On top of a motor's connector box, this lid closes the wiring pocket and carries the brake connector. It lies on a 1 mm rubber gasket of 45 × 25 mm over a 39 × 21 mm opening and is held by four M3 screws spaced 39 × 17.5 mm about its centre, in 6 mm bosses that fill the corners of the opening; the gasket covers these bosses too. The connector's M10 thread, with a flat 4.5 mm from its axis facing the shaft's output end, passes through 10 mm off centre along the length, on the right as one looks toward that end, and 0.5 mm toward it, and is clamped by a ring nut below against a shoulder and O-ring above. The joint must keep out water to IP67 and the connector must not turn when a plug is fitted. Volume is 20,000 a year.

A flat lid with five holes comes complete from a progressive die. I use 1.5 mm DC01 steel, painted black. Its flat top face gives the O-ring a seat.

The outline matches the gasket, 45 × 25 mm with 2.5 mm corners. The screw holes are 3.2 mm.

The connector's hole is D-shaped, 10.2 mm across with its flat 4.6 mm from the centre. That leaves 0.1 mm of play round the thread, and the flat stops the connector from turning while the nut is tightened or a plug is locked on. It also fixes which way the connector's key points.

The model, in build123d:

```python
"""Box plate."""

from build123d import *

LID_AT = (0, -131)
LID_SIZE = (45, 25)
LID_HOLES = (39, 17.5)
LID_T = 1.5
BRAKE_PLUG_AT, BRAKE_PLUG_THREAD, BRAKE_PLUG_FLAT = (-10, -130.5), 10, 4.5
PLUG_ON_LID = (BRAKE_PLUG_AT[1] - LID_AT[1], BRAKE_PLUG_AT[0] - LID_AT[0])


def d_hole(play=0):
    """The section of the brake receptacle's thread, with the flat that clocks it."""
    with BuildSketch() as hole:
        Circle(BRAKE_PLUG_THREAD / 2 + play)
        with Locations((BRAKE_PLUG_FLAT + play + 2, 0)):
            Rectangle(4, BRAKE_PLUG_THREAD, mode=Mode.SUBTRACT)
    return hole.sketch


with BuildPart() as plate:
    with BuildSketch():
        RectangleRounded(*LID_SIZE[::-1], 2.5)
        with GridLocations(*LID_HOLES[::-1], 2, 2):
            Circle(3.2 / 2, mode=Mode.SUBTRACT)
        add(Pos(*PLUG_ON_LID) * d_hole(0.1), mode=Mode.SUBTRACT)
    extrude(amount=LID_T)

result = plate.part
```
